- Two of these hold the cast handles of a hand tube bender to a steel link. Each handle turns on its pin; the pin stays fast in the link.
- Datum: the link's top face, z = 0. The link is 8 mm thick and 18 mm wide. Its hole can be shaped to suit, but nothing may stand out below.
- Handle: 8 mm bore, starting at z = 0.
- Curved spring washers, 8.4 × 15 × 0.5 mm, press the handle down. One pivot has a single washer on a seat at z = 14.7, to work at 1.2 mm high. The other has two nested at z = 14.2, to work at 1.7 mm.
- Fixing the pin must not change these heights.
- A wall stands 9 mm from the axis beside the head.
- Load: 6.7 N m of tipping at z = 0, and 1.5 times that at worst.
- Greased, in damp surroundings.
- 60,000 a year, for 30,000 tools.

Both pivots put the head's underside at z = 15.9, so one pin serves both.

The body is 7.9 mm, which leaves 0.1 mm of play in the bore. At the link's face it bears 6.7 N m / 48.4 mm³ = 138 MPa. A 6 mm section there would bear 2.3 times as much, so the full body runs on 5 mm into the link as a press fit. There it ends in a conical shoulder. The shoulder seats in the hole and fixes the head's height, so spreading the tail can't squeeze the washers.

The 6 mm tail fills a 9 mm countersink and ends flush with the link's underside. The head is 14 mm across, which covers most of the washer and clears the wall by 2 mm.

At 60,000 a year the pin is cold headed from C10C wire, soft enough for the tail to spread, and zinc plated. The head is 1.8 times the body's diameter, an easy upset. The corners of the shoulder and head have 0.3 mm radii.

The model, in FreeCAD:

```python
"""Pivot pin. A shoulder rivet as set; z = 0 is the link's top, and the shoulder lies deep in the link."""

import FreeCAD as App
import Part
from FreeCAD import Vector
from math import radians, tan

BORE = 8  # reamed
SEAT_Z = 14.7
LINK_T = 8
PIN_D, HEAD_D, HEAD_H, HEAD_EDGE, PIN_FILLET = BORE - 0.1, 14, 3.5, 1, 0.3
SOCKET_L = 5
TAIL_D, SINK_D, DRILL_POINT = 6, 9, 118  # riveted tail and its countersink; the shoulder seats on the drill's cone
SHOULDER_L = (PIN_D - TAIL_D) / 2 / tan(radians(DRILL_POINT / 2))
WASHER_GAP = 1.2  # each washer is pressed 0.5 and gives about 100 N; 0.7 is left before it is flat
HEAD_Z = SEAT_Z + WASHER_GAP

top, sink = HEAD_Z + HEAD_H, (SINK_D - TAIL_D) / 2
points = [(0, -LINK_T), (SINK_D / 2, -LINK_T), (TAIL_D / 2, sink - LINK_T), (TAIL_D / 2, -SOCKET_L - SHOULDER_L),
          (PIN_D / 2, -SOCKET_L), (PIN_D / 2, HEAD_Z), (HEAD_D / 2, HEAD_Z), (HEAD_D / 2, top - HEAD_EDGE),
          (HEAD_D / 2 - HEAD_EDGE, top), (0, top), (0, -LINK_T)]
profile = Part.Face(Part.makePolygon([Vector(x, 0, z) for x, z in points]))
pin = profile.revolve(Vector(0, 0, 0), Vector(0, 0, 1), 360)

# every round edge from the shoulder up
edges = [e for e in pin.Edges
         if isinstance(e.Curve, Part.Circle) and e.Curve.Center.z > -SOCKET_L - 2 * SHOULDER_L]
pin = pin.makeFillet(PIN_FILLET, edges)

result = pin
Part.show(result)
```
